A belt drive runs on the side of a robot's upper arm and needs a cover that can be taken off to change the belt. Origin: the elbow axis in the arm's milled rim, z up along the arm, y outward, mm.

- The rim's outline runs round circles of radius 48 at x 0, z 0 and x 24, z −171.
- M4 threads, 9 deep: (−41, −8), (−17, −162), (28, −212), (64, −158), (34, 24).
- A 1.0 mm rubber gasket lies between; it wants 0.8 when closed, whatever the bolt torque.
- Pulleys 36 and 28 across, belt included, turn at (0, 0) and (24, −172). The drive reaches y = 15.5.
- The cover may stand out to y = 49.

It is hosed with hot high-pressure jets, so water must not stand anywhere, bolt heads included. It carries no load but knocks. 800 a year.

An open shell with no undercuts leaves a metal mould without a core. At 800 a year that points to gravity die casting, in A356, with only the seam face and the bolt seats milled; white paint follows.

The shell rises from the rim and curves in to a smaller flat at y = 29, with its edge rounded to 5 mm, so jets run off. The top is 3.3 mm thick, which leaves about 10 mm over the drive.

To set the gasket, the seam face is milled 0.8 mm lower everywhere except for a 7 mm pad at each bolt. The pads meet the arm metal to metal, and the rubber can't be crushed by a strong fitter.

The bolt heads sit in scallops 10.5 mm wide that open to the cover's edge. A plain counterbore would hold water; these drain. They cut deep into the dome, so the full 3.3 mm wall is carried round and under each of them on the inside.

CAD program (CadQuery, mm):

```python
"""Far arm cover.
The origin is on the shoulder axis, midway across the arm: the brief's origin lies at (0, 81, 330) here, and the axes run the same way."""

import math
import cadquery as cq

UPPER_ARM = 330  # shoulder axis to elbow axis
WALL = 4.0  # of the cover at its rim
COVER_WALL = 3.3
STOCK = 1.5  # left on cast faces for the mill
LUG = 5.5  # radius of the boss round a cover bolt
SQUEEZED = 0.8
PAD = 7  # round each bolt a cover keeps a pad of this diameter, which carries the gasket's eye and sets its squeeze
CLEAR = {3: 3.4, 4: 4.5, 5: 5.5, 6: 6.6, 8: 9.0}
FORK_OUT = 81
ARM_HALF = 110
FORK = [(0, UPPER_ARM, 48), (24, 159, 48)]
FORK_FLAT = [(3, UPPER_ARM - 14, 36), (24, 170, 35)]
FORK_BOLTS = [(-41, 322, 92), (-17, 168, 92), (28, 118, 88), (64, 172, 92), (34, 354, 88)]


def side(y):
    """The workplane for an outline in x and z."""
    return cq.Workplane("XZ", origin=(0, y, 0))


def hull(circles, y, grow=0.0):
    """The outline at y that runs round these circles (x, z, r), which stand in anticlockwise order."""
    rings = [(u, v, r + grow) for u, v, r in circles]
    turns = [
        math.atan2(d - b, c - a) - math.acos((r - s) / math.hypot(c - a, d - b))
        for (a, b, r), (c, d, s) in zip(rings, rings[1:] + rings[:1])
    ]

    def on(ring, t):
        return ring[0] + ring[2] * math.cos(t), ring[1] + ring[2] * math.sin(t)

    outline = side(y).moveTo(*on(rings[0], turns[-1]))
    for k, ring in enumerate(rings):
        if k:
            outline = outline.lineTo(*on(ring, turns[k - 1]))
        sweep_angle = (turns[k] - turns[k - 1]) % (2 * math.pi)
        outline = outline.threePointArc(on(ring, turns[k] - sweep_angle / 2), on(ring, turns[k]))
    return outline.close()


def loft(sections, ruled=False):
    return cq.Workplane(obj=cq.Solid.makeLoft([s.val() for s in sections], ruled))


def dome(outline, flat, y0, y1, foot=0.0, crown=0.0):
    """A body that rises upright from an outline and curves in to a smaller flat; foot and crown grow the two ends."""
    sections = []
    for h in (0, 0.2, 0.4, 0.6, 0.8, 1):
        t = 0.1 * h + 0.9 * h ** 2.2
        circles = [tuple(a + t * (b - a) for a, b in zip(low, high)) for low, high in zip(outline, flat)]
        sections.append(hull(circles, y0 + h * (y1 - y0), foot + h * (crown - foot)))
    return loft(sections)


SCALLOP, SCALLOP_RUN = 10.5, 16  # width and length of the notch for a cover bolt's head


def outward(outline, x, z):
    """The shortest way from a bolt to its cover's edge."""
    a, b = [cq.Vector(c[0], c[1], 0) for c in outline]
    bolt = cq.Vector(x, z, 0)
    along = min(max((bolt - a).dot(b - a) / (b - a).dot(b - a), 0), 1)
    return (bolt - a - (b - a) * along).normalized()


def scallop(x, z, r):
    """The two end circles of a round-ended notch that runs from a bolt out over the cover's edge."""
    end = outward(FORK, x, z) * SCALLOP_RUN
    return [(x, z, r), (x + end.x, z + end.y, r)]


rim = FORK_OUT + SQUEEZED - STOCK

# the room inside the casting
room = dome(FORK, FORK_FLAT, rim - 1, ARM_HALF - COVER_WALL, -WALL, -2)
for x, z, head in FORK_BOLTS:
    length = ARM_HALF - rim
    boss = cq.Solid.makeCone(
        LUG, LUG + length * math.tan(math.radians(5)), length, cq.Vector(x, rim - 2, z), cq.Vector(0, 1, 0)
    )
    room = room.cut(cq.Workplane(obj=boss))
    notch = scallop(x, z, SCALLOP / 2 + COVER_WALL)  # the full wall runs round and under each scallop
    room = room.cut(loft([hull(notch, head - COVER_WALL), hull(notch, ARM_HALF, 1)], ruled=True))

# the casting
cover = dome(FORK, FORK_FLAT, rim, ARM_HALF).faces(">Y").edges().fillet(5).cut(room)

# the milled face
x, z = [sum(c[k] for c in FORK) / 2 for k in (0, 1)]
cover = cover.cut(cq.Workplane("XZ", origin=(x, FORK_OUT, z)).rect(200, 290).extrude(STOCK + 2))

# the gasket face, lowered by the fitted gasket but for a pad at each bolt
bolts = [(x, z) for x, z, head in FORK_BOLTS]
cover = cover.cut(hull(FORK, FORK_OUT, 1).pushPoints(bolts).circle(PAD / 2).extrude(-SQUEEZED))

# a hole and a scallop for each bolt
cover = cover.cut(side(FORK_OUT).pushPoints(bolts).circle(CLEAR[4] / 2).extrude(-15))
for x, z, head in FORK_BOLTS:
    cover = cover.cut(hull(scallop(x, z, SCALLOP / 2), head).extrude(-22))

result = cover
```
